A 6 mm² core with an M4 ring lug, 1 mm thick, has to be screwed to a circuit board and pass 32 A continuously into its copper. The board is 1.6 mm thick and offers four plated 2.4 mm holes, 11.4 mm apart toward the next pole and 7.2 mm apart across; the next pole's terminal is centred 18 mm away and 3 mm of air must remain, while the core arrives with its axis 8.4 mm above the board. The M4 × 8 screw, on a 0.5 mm spring washer, is tightened to 1.2 N·m from above and mustn't touch the board; 120,000 a year are needed, for use at up to 80 °C.

At 120,000 a year a progressive die is the obvious tool, so the terminal is a bridge of 1.2 mm brass strip, 9 mm wide and 12.6 mm long, tinned for soldering. It leaves 5.4 mm of air to the next pole.

Its top stands 8 mm above the board, which puts the lug almost on the core's axis. The screw's tip then ends 1.5 mm above the board. A thread in 1.2 mm of strip would be too short, so the die draws a collar down and taps it: 2.5 mm of thread, three and a half turns.

The walls stand on the board at full width and take the screwdriver's push. Only their corners go on as legs, 1.8 × 1.2 mm, four of them. Together they have 8.6 mm², or 3.7 A/mm². At 6.7 mm from the screw, each takes 1.2/(4 × 0.0067) = 45 N of the tightening torque.

The part in CadQuery (millimetres):

```python
"""Terminal."""

import cadquery as cq

TERMINAL_W = 9
TERMINAL_L = 12.6
TERMINAL_H = 8
TERMINAL_T = 1.2
TERMINAL_R = 1
THREAD_H = 1.3
LEG_W = 1.8
LEG_L = 3
BASE = (True, True, False)

legs = cq.Workplane("XY", origin=(0, 0, -LEG_L))

inside = (
    legs.box(TERMINAL_W, TERMINAL_L - 2 * TERMINAL_T, TERMINAL_H + LEG_L - TERMINAL_T, centered=BASE)
    .edges("|X and >Z")
    .fillet(TERMINAL_R)
)
leg_gap = legs.box(TERMINAL_W - 2 * LEG_W, TERMINAL_L, LEG_L, centered=BASE)
thread = (
    cq.Workplane("XY", origin=(0, 0, TERMINAL_H - TERMINAL_T - THREAD_H))
    .circle((4 + TERMINAL_T) / 2)
    .extrude(TERMINAL_T + THREAD_H)
)

result = (
    legs.box(TERMINAL_W, TERMINAL_L, TERMINAL_H + LEG_L, centered=BASE)
    .edges("|X and >Z")
    .fillet(TERMINAL_R + TERMINAL_T)
    .cut(inside)
    .cut(leg_gap)
    .union(thread)
    .cut(cq.Workplane("XY").circle(4 / 2).extrude(TERMINAL_H))
)
```
